The body of a bench vacuum pump, 3,000 a year, carries motor, pumping unit and oil case, and leads inlet gas under vacuum and ballast air down from its top. From the shaft axis at the case joint (x forward, y across, z up, angles from y), it takes the motor at x -50 (spigot 100, three M5 at radius 61.5 from 32.5°), a seal carrier at x -16 (spigot 23, three M4 at radius 19.5 from 90°) and the pumping unit at x 0 (spigot 42; M6 at radius 33, 30° and 210°; gas port 12 at radius 31, 165°; air port 4 at radius 33, 8°). It also takes the case (opening 99 x 130.5 centred at y 0, z 15.75; M5 at y ±57, z -40.5 and 52), two 34 mm port feet at x -19, y ±41, z 86, their clamp plate (M5 at y ±15), a handle lifting 330 N (M5 at x -38, z 70 and 80), rubber feet (M6 at x -67, y ±53, z -61) and a drip tray (M5 at x -23, y ±53).

So many faces on one axis call for a single piece, and 3,000 a year pays for a die. I cast it in A380, leave 0.5 mm on the seal faces and mill them.

A bell joins the motor flange to a front wall, which is about 6 mm thick outside the bell and 5 mm inside it, or 3 mm behind the 42 mm seat. The 100, 23 and 42 mm seats are all machined in it, so they line up motor, seal and pumping unit. The flange is open at the top so that the die draws.

Two core pins from above, 16 mm wide, 84 mm deep and tapered by 1.2°, form the gas and air ducts. A pin from the front forms the gas port and meets its duct, and a 4 mm drilling reaches the other. Thick places round the ducts are cored out.

O-ring grooves 1.55 mm deep squeeze 2 mm cord by 23% at the case joint and under both port feet. Cast duct walls can be porous, so each housing is leak-tested.

The part in FreeCAD (millimetres):

```python
"""Housing. The origin lies in the case joint, 76 mm below the shaft's axis."""

import FreeCAD as App
import Part
from FreeCAD import Vector
from math import cos, radians, sin, sqrt, tan

UP = Vector(0, 0, 1)
DOWN = Vector(0, 0, -1)
FORE = Vector(1, 0, 0)
AFT = Vector(-1, 0, 0)
SIDES = (-1, 1)
PITCH = {2.5: 0.45, 3: 0.5, 4: 0.7, 5: 0.8, 6: 1, 8: 1, 12: 1.5, 14: 1.5}


def polar(r, angle):
    return r * cos(radians(angle)), r * sin(radians(angle))


def slope(length, angle):
    return length * tan(radians(angle))


AXIS_Z = 76
HALF_W = 63
FOOT_H = 15
DECK_Z = 162
DRAFT = 1.5
STOCK = 0.5
CAST_R = 0.8
CORD = 2
GROOVE_W = 2.5
GROOVE_DEEP = 1.55
REGISTER_D, REGISTER_H, HUB_BORE, SLEEVE_SPIGOT = 42, 1.8, 23, 3  # spigots centre the stack and the seal sleeve on the motor's axis
REGISTER_DEEP = REGISTER_H + 0.2
PORT = polar(31, 165)
PORT_D = 12
AIR = polar(33, 8)
AIR_D = 4
STACK_SCREWS = [polar(33, a) for a in (30, 210)]
HUB_X = -16
SLEEVE_D = 48
SLEEVE_SCREWS = [polar(19.5, a) for a in (90, 210, 330)]
WALL_X, HEAD_X, MOTOR_X, FLANGE_X, LUG_X, RAIL_X = -5.5, -38, -50, -45, -36, -76
BELL_R, FLANGE_R, SPIGOT_D, SPIGOT_H = 54.5, 65, 100, 3
TIE_ANGLES, LUG_TURNS = (32.5, 152.5, 272.5), (180, 0, 90)
TIES = [polar(61.5, a) for a in TIE_ANGLES]  # on serrated washers and in bare threads, the tie bolts also earth the housing
RAIL_Y, RAIL_Z = 43, 29
PORT_X = -19
PORT_Y = 41
DUCT_Y = 36.5
DUCT_D = 16
DECK_RING = 28
PORT_CORE = (PORT[0] - 1, PORT[1])
FRONT_PINS = [((STOCK, y, AXIS_Z + z), AFT, d, deep) for y, z, d, deep in (  # the die's pins; the first forms the intake port
    (*PORT_CORE, PORT_D - 1, 20), (*AIR, 3.9, 13), (34.1, 11.7, 4, 10.5), (40, 10, 4.6, 8), (38.5, 17.5, 5, 8), (-40.3, 15, 4, 8),
    (0, 70, 5.6, 18), (0, 77.5, 5.6, 18), *[(*p, 4.6, 14) for p in STACK_SCREWS],
    *[(s * y, *pin) for s in SIDES for y, *pin in ((41.3, 2.6, 4, 8), (15, 77.5, 5, 13))])]
REAR_PINS = [((MOTOR_X - STOCK, y + dy, AXIS_Z + z + dz), FORE, 3.7, 11) for (y, z), turn in zip(TIES, LUG_TURNS) for dy, dz in ((0, 0), polar(7, turn))]
DUCT_DEEP, DUCT_DRAFT = 84, 1.2
CASE_SCREWS, CASE_SCREW_X = [(s * 57, z) for s in SIDES for z in (35.5, 128)], -5
CASE_RING = (104, 135.5, 9.5)  # width, height and corner radius of the O-ring's path
DECK_SCREWS = (-15, 15)
HANDLE_SCREWS = (146, 156)
REAR_FEET = [(-67, s * 53) for s in SIDES]
TRAY_X = -23
TRAY_Y = 53
RAIL_SCREWS = [*REAR_FEET, *[(TRAY_X, s * TRAY_Y) for s in SIDES]]
CASE_DRAFT = 0.8
ROOM_Z = 91.75
MOTOR_R = 56
HOUSING_HOLES = [*[((0, y, AXIS_Z + z), AFT, 6, 11, "tap") for y, z in STACK_SCREWS], ((0, AIR[0], AXIS_Z + AIR[1]), AFT, AIR_D, 17),
                 *[h for y, z in CASE_SCREWS for h in (((0, y, z), AFT, 5.5, 7), ((CASE_SCREW_X - 1, y, z), FORE, 9, 1, "flat"))],
                 *[((MOTOR_X - STOCK, y, AXIS_Z + z), FORE, 5, 16.5, "tap") for y, z in TIES],
                 *[((HUB_X, y, AXIS_Z + z), FORE, 4, 10.2, "tap") for y, z in SLEEVE_SCREWS],
                 *[((HEAD_X, 0, z), FORE, 5, 16, "tap") for z in HANDLE_SCREWS],
                 *[((PORT_X, y, DECK_Z), DOWN, 5, 13, "tap") for y in DECK_SCREWS],
                 *[((*p, FOOT_H), UP, 6, 9.5, "tap") for p in REAR_FEET],
                 *[((TRAY_X, s * TRAY_Y, FOOT_H), UP, 5, 8.5, "tap") for s in SIDES], ((TRAY_X, 0, AXIS_Z - BELL_R - 1), UP, 5, 8)]


def facing(at, way, solid):
    """The solid with its origin moved to a point and its z axis turned to a way."""
    return solid.transformed(App.Placement(Vector(*at), App.Rotation(UP, way)).toMatrix())


def rounded(corners):
    """A closed wire through corners, each a point and a radius."""
    bends = []
    for i, (p, r) in enumerate(corners):
        u = (corners[i - 1][0] - p).normalize()
        v = (corners[(i + 1) % len(corners)][0] - p).normalize()
        half = u.getAngle(v) / 2
        middle = p + (u + v).normalize() * (r / sin(half) - r)
        bends.append((r, p + u * (r / tan(half)), middle, p + v * (r / tan(half))))
    edges = []
    for i, (r, start, middle, end) in enumerate(bends):
        edges.append(Part.LineSegment(bends[i - 1][3], start).toShape())
        if r:
            edges.append(Part.Arc(start, middle, end).toShape())
    return Part.Wire(edges)


def turned(points):
    """A solid of revolution about z."""
    outline = rounded([(Vector(p[0], 0, p[1]), p[2] if len(p) == 3 else 0) for p in points])
    return Part.Face(outline).revolve(Vector(0, 0, 0), UP, 360)


def peg(at, way, d, length, draft=DRAFT):
    """A drafted boss or core pin."""
    return Part.makeCone(d / 2, d / 2 - slope(length, draft), length, Vector(*at), way)


def disc(at, way, d, length):
    return Part.makeCylinder(d / 2, length, Vector(*at), way)


def prism(points, along):
    return Part.Face(Part.makePolygon(points + points[:1])).extrude(along)


def drill(at, way, d, depth, kind="drill"):
    """The space that a hole takes, with the drill's point; kind: drill, flat or tap."""
    pilot, deep = (d - PITCH[d], depth + 2 * PITCH[d]) if kind == "tap" else (d, depth)
    outline = [(0, 0), (d / 2, 0), (d / 2, depth), (pilot / 2, depth), (pilot / 2, deep), (0, deep + slope(pilot / 2, 20) * (kind != "flat"))]
    return facing(at, way, turned(list(dict.fromkeys(outline))))


def rectangle(x, y, z, w, h, corner):
    """A wire across x, centred on y and z."""
    return rounded([(Vector(x, y + i * w / 2, z + j * h / 2), corner) for i, j in ((-1, -1), (1, -1), (1, 1), (-1, 1))])


def block(x, y, z, w, h, corner, deep, taper):
    """A drafted block that runs from x by deep."""
    inset = slope(abs(deep), taper)
    end = rectangle(x + deep, y, z, w - 2 * inset, h - 2 * inset, corner - inset if corner else 0)
    return Part.makeLoft([rectangle(x, y, z, w, h, corner), end], True, True)


def end_edges(solid, x):
    return [e for e in solid.Edges if abs(e.CenterOfMass.x - x) < 0.01]


def core(x, y, z, w, h, deep, taper):
    """A drafted pocket with a rounded floor."""
    pocket = block(x, y, z, w, h, 3, deep, taper)
    return pocket.makeFillet(CAST_R, end_edges(pocket, x + deep))


def slot_wire(x, a, b, width):
    a, b = Vector(x, *a), Vector(x, *b)
    along = (b - a).normalize() * (width / 2)
    side = FORE.cross(along)
    return Part.Wire([Part.LineSegment(a + side, b + side).toShape(), Part.Arc(b + side, b + along, b - side).toShape(),
                      Part.LineSegment(b - side, a - side).toShape(), Part.Arc(a - side, a - along, a + side).toShape()])


def slot(x, a, b, width, deep, taper):
    """A drafted slot that runs from x by deep."""
    return Part.makeLoft([slot_wire(x, a, b, width), slot_wire(x + deep, a, b, width - 2 * slope(abs(deep), taper))], True, True)


def rail_block(x, y, w, h, draft):
    """A drafted block that stands in a rail."""
    ends = []
    for z, inset in ((FOOT_H, 0), (FOOT_H + 9.5, slope(9.5, draft))):
        i, j = w / 2 - inset, h / 2 - inset
        ends.append(Part.makePolygon([Vector(x - i, y - j, z), Vector(x + i, y - j, z), Vector(x + i, y + j, z), Vector(x - i, y + j, z), Vector(x - i, y - j, z)]))
    return Part.makeLoft(ends, True, True)


def ring_groove(at, way, bore):
    return disc(at, way, bore + CORD + GROOVE_W, GROOVE_DEEP).cut(disc(at, way, bore + CORD - GROOVE_W, GROOVE_DEEP))


top = DECK_Z + STOCK
back = MOTOR_X - STOCK

duct = slot(-4, (0, AXIS_Z + 10), (0, top + 20), 25, -27, DRAFT)
duct = duct.makeFillet(10, end_edges(duct, -31))
duct = duct.common(Part.makeBox(40, 40, DECK_Z, Vector(-40, -20, 0)))

# deck and cheeks
housing = prism([Vector(x, -HALF_W, z) for x, z in ((0, 148), (0, top), (HEAD_X, top), (HEAD_X, 154), (HEAD_X + 3, 152))], Vector(0, 2 * HALF_W, 0))
housing = housing.cut(core(HEAD_X, 0, 148, 2 * HALF_W - 7, 21, WALL_X + 1 - HEAD_X, DRAFT))

# wall, thin enough to freeze soundly
wall = prism([Vector(x, y, FOOT_H) for x, y in ((STOCK, -HALF_W), (STOCK, HALF_W), (WALL_X, HALF_W), (WALL_X - 1, 0), (WALL_X, -HALF_W))],
             Vector(0, 0, top - FOOT_H))
housing = housing.fuse(wall)

# rails
rails = [prism([Vector(0, s * y, z) for y, z in ((RAIL_Y + 0.5, FOOT_H), (HALF_W, FOOT_H), (HALF_W, RAIL_Z - 0.5), (RAIL_Y, RAIL_Z))],
               Vector(RAIL_X, 0, 0)) for s in SIDES]
housing = housing.fuse(rails)

# ribbed bell
ribs = []
for z in range(-33, 34, 11):
    tip = sqrt((BELL_R + 4) ** 2 - z**2)
    for s in SIDES:
        ribs.append(prism([Vector(0, s * y, AXIS_Z + h) for y, h in ((tip - 8, z - 2), (tip, z - 1.2), (tip, z + 1.2), (tip - 8, z + 2))],
                          Vector(back, 0, 0)))
housing = housing.fuse(ribs)
housing = housing.fuse(peg((back, 0, AXIS_Z), FORE, 2 * BELL_R, -MOTOR_X, -CASE_DRAFT))

# motor flange, open at the top so that the die draws
flange = facing((0, 0, AXIS_Z), FORE, turned([(BELL_R - 1, FLANGE_X + 1), (FLANGE_R, FLANGE_X, 2), (FLANGE_R, back), (BELL_R - 1, back)]))
flange = flange.cut(block(MOTOR_X - 1, 0, AXIS_Z + FLANGE_R, 2 * DUCT_Y, 2 * FLANGE_R, 0, -MOTOR_X, DRAFT))
housing = housing.fuse(flange)

# lugs for the tie bolts
lugs = []
for (y, z), turn in zip(TIES, LUG_TURNS):
    lugs.append(disc((back, y, AXIS_Z + z), FORE, 11, LUG_X - back))
    arm = prism([Vector(back, *p) for p in ((-0.2, -5.45), (14, -6), (14, 6), (-0.2, 5.45))], Vector(LUG_X - back, 0, 0))
    lugs.append(arm.rotated(Vector(0, 0, 0), FORE, turn).translated(Vector(0, y, AXIS_Z + z)))
housing = housing.fuse(lugs)

housing = housing.cut(facing((0, 0, AXIS_Z), FORE, turned([
    (0, back), (SPIGOT_D / 2 - 0.4, back), (SPIGOT_D / 2 - 1.5, -5, 2), (17.5, -5, 1), (17, HUB_X - STOCK),
    (11, HUB_X - STOCK), (11.7, -1.5), (REGISTER_D / 2 - 0.45, -1.5), (REGISTER_D / 2 - 0.3, STOCK), (0, STOCK)])))

housing = housing.fuse([duct.translated(Vector(0, s * DUCT_Y, 0)) for s in SIDES])
# webs between ducts and bell
housing = housing.fuse([slot(-4, (s * (DUCT_Y + 11.5), AXIS_Z + 4), (s * (DUCT_Y + 8.5), AXIS_Z + 19), 9, -24, DRAFT) for s in SIDES])
housing = housing.fuse(peg((-4, PORT_CORE[0], AXIS_Z + PORT_CORE[1]), AFT, 17.4, 19, 6))  # wall round the intake port
housing = housing.fuse([peg((-4, y, AXIS_Z + z), AFT, 12.5, 15) for y, z in STACK_SCREWS])
housing = housing.fuse([peg((-4, y, AXIS_Z + z), AFT, 9, -4 - HUB_X + STOCK) for y, z in SLEEVE_SCREWS])
housing = housing.fuse(slot(WALL_X, *[(0, z) for z in HANDLE_SCREWS], 9.6, HEAD_X - WALL_X, 1))
housing = housing.fuse([slot(WALL_X, (y, 155), (y, 157), 9.6, PORT_X - 5 - WALL_X, DRAFT) for y in DECK_SCREWS])
housing = housing.removeSplitter()

# thick places are cored out
housing = housing.cut([core(STOCK, s * DUCT_Y, 156.5 - high / 2, 20, high, -8.2, 4) for s, high in zip(SIDES, (61.5, 58))])
housing = housing.cut([slot(STOCK, (s * 47.5, AXIS_Z + 7), (s * 47.5, AXIS_Z + 18.5), 5.3, -22, 3) for s in SIDES])
housing = housing.cut([peg(*pin, 3) for pin in FRONT_PINS + REAR_PINS])
screw_walls = [peg((x, y, FOOT_H), UP, 11, 9.5, -3) for x, y in RAIL_SCREWS]
screw_walls += [rail_block(x, y, 7, 14, -3) for x, y in RAIL_SCREWS]
screw_walls += [rail_block(x - 8, y, 16, 5, -3) for x, y in REAR_FEET]
for s in SIDES:
    housing = housing.cut(rail_block(RAIL_X / 2 - 1, s * TRAY_Y, -RAIL_X - 6, 13, 3).cut(screw_walls))
housing = housing.cut([peg((x, y, FOOT_H), UP, 4, 9.5, 3) for x, y in RAIL_SCREWS])
housing = housing.cut([peg((PORT_X, s * DUCT_Y, top), DOWN, DUCT_D, DUCT_DEEP, DUCT_DRAFT) for s in SIDES])  # inlet and ballast ducts

housing = housing.common(Part.makeBox(100, 140, DECK_Z, Vector(-100, -70, 0)))
housing = housing.cut(disc((MOTOR_X, 0, AXIS_Z), AFT, 2 * (MOTOR_R + 1), STOCK))
housing = housing.cut([disc((MOTOR_X, 0, AXIS_Z), FORE, SPIGOT_D, SPIGOT_H + 0.5), disc((HUB_X, 0, AXIS_Z), AFT, SLEEVE_D + 1, STOCK),
                       disc((HUB_X, 0, AXIS_Z), FORE, HUB_BORE, SLEEVE_SPIGOT + 0.5), disc((0, 0, AXIS_Z), AFT, REGISTER_D, REGISTER_DEEP)])
w, h, r = CASE_RING
outer, inner = [Part.Face(rectangle(0, 0, ROOM_Z, w + g, h + g, r + g / 2)).extrude(Vector(-GROOVE_DEEP, 0, 0)) for g in (GROOVE_W, -GROOVE_W)]
housing = housing.cut(outer.cut(inner))
housing = housing.cut([ring_groove((PORT_X, s * PORT_Y, DECK_Z), DOWN, DECK_RING) for s in SIDES])
housing = housing.cut([drill(*hole) for hole in HOUSING_HOLES])

result = housing
Part.show(result)
```
